- Service door in the back of a robot's skirt, over its computer and fuses. A technician opens it with a hex key; the public sees it.
- Datum: on the floor under the robot's centre, y toward the back.
- Skirt: a round body with its outside radius 245 at height 252, 217.5 at 342 and 171.5 at 438.5, on one smooth arc. The door must continue that surface.
- Opening, measured at y = 197: half width 150 at height 270 and 110 at height 405, with 12 mm corners. Its edges open outward by 0.6°.
- Fixings inside: two upright steel brackets with their faces at y = 160 and M4 nuts at x = ±96, heights 300 and 370.
- Indoor use, no load beyond a hand's push. 1,500 a year.

A door that continues a doubly curved skirt and reaches back to flat brackets is best moulded. I use ABS with a 3 mm wall, painted to match. Its edge follows the opening with a 0.4 mm gap and the same taper, so it drops in from behind without catching.

The brackets lie well inside the surface, and by different amounts. Four screw wells bridge the distance: about 50 mm at the lower pair and 22 mm at the upper. Each has a 9 mm bore at its bottom for the screw head and key, a 2 mm wall and a 2.4 mm floor that sits on the bracket. Short M4 screws are then enough, and their heads are sunk out of sight from most angles.

Wells, edges and skin all draw straight backward, so the tool needs no slides.

The model, in CadQuery:

```python
"""Hatch."""

from math import radians, tan
import cadquery as cq

WALL = 3
DRAFT = 1
FINE_DRAFT = 0.6  # on the edges of the door and its opening
SLAB = 7.94
PLATE = 4.76
DECK = 3.04
CLEAR = {3: 3.4, 4: 4.5, 5: 5.5, 6: 6.6, 8: 9}  # clearance holes, ISO 273 medium
WELL_BORE, WELL_WALL, WELL_FLOOR = 9, 2, 2.4  # screw wells
CHASSIS_Z = 62
PILLAR_L, POST_L, COLUMN_L = 140, 48, 165
CHASSIS_TOP = CHASSIS_Z + SLAB
DECK_Z = CHASSIS_TOP + PILLAR_L
DECK_TOP = DECK_Z + PLATE
BODY_Z = DECK_TOP + POST_L
BODY_TOP = BODY_Z + PLATE
NECK_Z = BODY_TOP + COLUMN_L
NECK_TOP = NECK_Z + DECK
SKIRT_TOP = NECK_TOP + WALL
SKIRT = [(171.5, SKIRT_TOP), (217.5, 342), (245, 252)]
HATCH, HATCH_Y, HATCH_GAP = [(150, 270), (110, 405)], 197, 0.4  # half width and height at its foot and top
HATCH_SCREW_X = 96
HATCH_SCREW_Z = (300, 370)
HATCH_SEAT_Y = 160
SIDES = (1, -1)


def peg(x, z, d, length, start=0):
    """A round that widens by its draft along y, from a screw's seat."""
    return cq.Workplane(
        obj=cq.Solid.makeCone(
            d / 2,
            d / 2 + length * tan(radians(DRAFT)),
            length,
            cq.Vector(x, HATCH_SEAT_Y + start, z),
            cq.Vector(0, 1, 0),
        )
    )


def skirt_body(inset=0):
    """A smooth solid about z inside the skirt's arc."""
    outline = [cq.Vector(r, z, 0) for r, z in SKIRT]
    center = cq.Edge.makeThreePointArc(*outline).arcCenter()
    top, middle, foot = [
        (p.x, p.y) for p in (q + (center - q).normalized() * inset for q in outline)
    ]
    return (
        cq.Workplane("XZ")
        .moveTo(0, top[1])
        .lineTo(*top)
        .threePointArc(middle, foot)
        .lineTo(0, foot[1])
        .close()
        .revolve(360, (0, 0, 0), (0, 1, 0))
    )


def hatch_prism(grow=0, reach=110, corner=12):
    """A prism along y through the hatch's outline, which has its size at HATCH_Y and widens away from the body's axis."""
    return (
        cq.Workplane("XZ", origin=(0, HATCH_Y + reach, 0))
        .polyline([(s * x, z) for s in SIDES for x, z in HATCH[::s]])
        .close()
        .offset2D(-corner)  # in and out again, to round the corners
        .offset2D(corner + grow + reach * tan(radians(FINE_DRAFT)))
        .extrude(2 * reach, taper=FINE_DRAFT)
    )


def make_hatch():
    """Opens the back of the skirt, for computer, converter, fuse box, control board and their plugs"""
    hatch = skirt_body().cut(skirt_body(WALL)).intersect(hatch_prism(-HATCH_GAP))

    # screw wells, from their seats to the wall
    inside = skirt_body(WALL / 2)
    for x in (HATCH_SCREW_X, -HATCH_SCREW_X):
        for z in HATCH_SCREW_Z:
            post = inside.intersect(peg(x, z, WELL_BORE + 2 * WELL_WALL, 90))
            hole = cq.Solid.makeCylinder(
                CLEAR[4] / 2,
                2 * WELL_FLOOR,
                cq.Vector(x, HATCH_SEAT_Y - 1, z),
                cq.Vector(0, 1, 0),
            )
            hatch = (
                hatch.union(post)
                .cut(peg(x, z, WELL_BORE, 90, WELL_FLOOR))
                .cut(cq.Workplane(obj=hole))
            )
    return hatch


result = make_hatch()
```
